This pinion drives the output wheel of a servo and so carries its heaviest tooth load. Heights start at the top of the gear below it on the same pin.
- Runs on a 1.5 mm hardened pin, greased, with 0.1 float at each end.
- Drives a brass wheel of 32 teeth, module 0.5, 20°, no shift, from 0.2 to 4.0, at 11.25 mm centres. Ratio 2.667.
- Carries a brass wheel from 4.7 to 7.1, bore 6.5, which drives it; no key or glue.
- The pin's upper support is a 3.6 mm socket that comes down to 5.2, to keep the pin's span short.
- 0.45 N m at stall, up to 215 rpm, both directions.
- Make 200,000 a year.

The socket reaches below the top of the wheel that this pinion carries, so the pinion has to make room for it: a recess 4.0 mm wide and 2.0 deep in its upper end. The recess floor runs 0.1 mm from the socket's end, which sets the float.

Twelve teeth give the ratio, and a shift of +0.45 suits the 11.25 mm centres and thickens the roots. The tooth force is 0.45 / 0.003 = 150 N, so the part is alloy steel. Backlash comes off these teeth, 0.02 mm, and the softer brass ones stay full.

The recessed end is turned down over 2.4 mm to stub teeth of 6.56 mm, which bite into the wheel's 6.5 mm bore. Between recess and tooth roots 0.6 mm of wall remains. The 1.53 mm bore keeps 5.0 mm of length on the pin, with a lead-in at the lower end. Turned from bar, then hobbed.

The part in build123d (millimetres):

```python
"""Third pinion, drawn upside down: z = 0 is its recessed upper end, at 7.1 in the brief.

The gears' heights below count from the underside of the servo and serve only to give the pinion's length."""

import math
from build123d import *

PINION_3 = (0.5, 12, 0.45, 0.02)
PRESSURE_ANGLE = 20
END_FLOAT = 0.1  # at each thrust face
WHEEL_GAP, OUTPUT_GAP = 0.6, 0.7  # between gears that overlap: 0.3 is left when both have floated toward each other
WHEEL_1_Z, WHEEL_1_T, WHEEL_2_T, WHEEL_3_T, OUTPUT_WHEEL_T = 24.1, 1.0, 1.3, 2.4, 3.8
RECESS_D = 4.0
RECESS_DEPTH = 2.0
WHEEL_3_BORE = 6.5
BITE, STUB_EDGE = 0.06, 0.1  # the pinions' stub teeth are this much larger than the wheels' bores
CENTRE_PIN_D = 1.5
PIN_PLAY = 0.03  # in the pinions' greased bores, which bear 3 to 10 MPa at the rated load
CHAMFER = 0.3  # length of every lead-in
WHEEL_2_Z = WHEEL_1_Z + WHEEL_1_T + WHEEL_GAP
PINION_3_Z = WHEEL_2_Z + WHEEL_2_T + WHEEL_GAP
OUTPUT_WHEEL_Z = PINION_3_Z + END_FLOAT
WHEEL_3_Z = OUTPUT_WHEEL_Z + OUTPUT_WHEEL_T + OUTPUT_GAP
TRAIN_TOP = WHEEL_3_Z + WHEEL_3_T
PINION_3_L = TRAIN_TOP - PINION_3_Z
UP = (Align.CENTER, Align.CENTER, Align.MIN)


def level(z):
    return Plane.XY.offset(z)


def polar(r, degrees):
    return r * math.cos(math.radians(degrees)), r * math.sin(math.radians(degrees))


def tip_d(gear):
    module, teeth, shift, _ = gear
    return module * (teeth + 2 + 2 * shift)


def gear_outline(gear, z=0.0):
    """Involute teeth, the first on +X."""
    module, teeth, shift, thinning = gear
    pressure, pitch_r = math.radians(PRESSURE_ANGLE), module * teeth / 2
    base_r, root_r, tip_r = pitch_r * math.cos(pressure), pitch_r - module * (1.25 - shift), tip_d(gear) / 2
    thickness = module * (math.pi / 2 + 2 * shift * math.tan(pressure)) - thinning

    def half_angle(r):
        roll = math.acos(min(base_r / r, 1))
        return math.degrees(thickness / (2 * pitch_r) + math.tan(pressure) - pressure - math.tan(roll) + roll)

    start_r, step = root_r + 0.5 * module, 360 / teeth
    radii = [start_r + (tip_r - start_r) * share for share in (0, 0.15, 0.35, 0.65, 1)]
    with BuildLine() as tooth:  # one tooth and the rounded root after it
        for side in (-1, 1):
            Spline([polar(r, side * half_angle(r)) for r in radii])
        ThreePointArc([polar(tip_r, side * half_angle(tip_r)) for side in (-1, 0, 1)])
        ThreePointArc(polar(start_r, half_angle(start_r)), polar(root_r, step / 2), polar(start_r, step - half_angle(start_r)))
    with BuildSketch(level(z)) as outline:
        make_face([edge.rotate(Axis.Z, k * step) for k in range(teeth) for edge in tooth.edges()])
    return outline.sketch


def section(points):
    """Half section of a round piece, from (radius, height) corners."""
    with BuildSketch(Plane.XZ) as half:
        Polygon(*points, align=None)
    return half.sketch


def pinion(gear, length, stub_l, wheel_bore, pin_d):
    """A pinion whose lower end is turned down to stub teeth, which bite into the wheel like a knurl. Its bore has a lead-in at each end."""
    stub_r, out_r, bore_r = (wheel_bore + BITE) / 2, tip_d(gear), (pin_d + PIN_PLAY) / 2
    with BuildPart() as part:
        extrude(gear_outline(gear), length)
        revolve(section([(stub_r - STUB_EDGE, 0), (out_r, 0), (out_r, stub_l), (stub_r, stub_l), (stub_r, STUB_EDGE)]), mode=Mode.SUBTRACT)
        revolve(section([(0, 0), (bore_r + CHAMFER, 0), (bore_r, CHAMFER), (bore_r, length - CHAMFER), (bore_r + CHAMFER, length), (0, length)]), mode=Mode.SUBTRACT)
    return part.part


with BuildPart() as part:
    add(pinion(PINION_3, PINION_3_L, WHEEL_3_T, WHEEL_3_BORE, CENTRE_PIN_D))
    Cylinder(RECESS_D / 2, RECESS_DEPTH, align=UP, mode=Mode.SUBTRACT)

result = part.part
```
